- Keeps the foot of an upright air cylinder centred inside a square steel mast; one sits on each side of the cylinder's eye.
- Cylinder eye: 50 wide, centred in the mast; its end is 17 from the pin's axis, with corners rounded at 16.
- Mast: 98 wide inside.
- Pin: 15.95 across, runs through mast, eye and both spacers. It goes in last, from the side, with the spacers held in place from below.
- The pin carries the cylinder's thrust. The spacer sees only small side forces, and the eye must stay free to settle on its pin.
- Indoors, some condensation.
- 40 a year.

Each side has a gap of (98 − 50) / 2 = 24 mm. For a mast of exactly 98 the spacer is 23.7 long, so the eye can shift by 0.6 in all and is not pinched.

A fixed length would not suit every mast. Rolled tube of this size can be 0.9 out across and 0.5 in each wall, so the inside may be only 98 − 1.9 = 96.1. With spacers of 23.7, eye and spacers take 50 + 2 × 23.7 = 97.4, which is 1.3 too much. So each mast is measured inside at the pin before its spacers are made, and both are turned to (inside width − 50) / 2 − 0.3. That is 22.75 for a mast of 96.1, and the eye keeps its 0.6 in every mast. The program works the length out from MAST_INSIDE, which stands at 98 until a mast's own width is entered. The two spacers stay with their mast.

It carries almost nothing, so the choice is about quick making: a plain sleeve turned from free-cutting steel, zinc-plated against condensation. The bore is 16.5, half a millimetre over the pin. The pin can then find its way through while the spacers hang loosely in the mast.

The outside is 24. That gives a face about 3 wide against the eye, between the chamfers, and stays inside the eye's rounded end. All edges have a 0.4 chamfer, which also leads the pin in. Both sides take the same piece, either way round.

CAD program (CadQuery, mm):

```python
"""Foot spacer."""

import cadquery as cq

SMALL_PIN_D = 16
SPACER_PLAY = 0.3
MAST_INSIDE = 98  # enter each mast's own width, measured at the pin
FOOT_SPACER = (24, SMALL_PIN_D + 0.5, (MAST_INSIDE - 50) / 2 - SPACER_PLAY)


def sleeve(outside, inside, length):
    return (
        cq.Workplane("XY")
        .circle(outside / 2)
        .circle(inside / 2)
        .extrude(length)
        .faces("<Z or >Z")
        .edges()
        .chamfer(0.4)
    )


result = sleeve(*FOOT_SPACER)
```
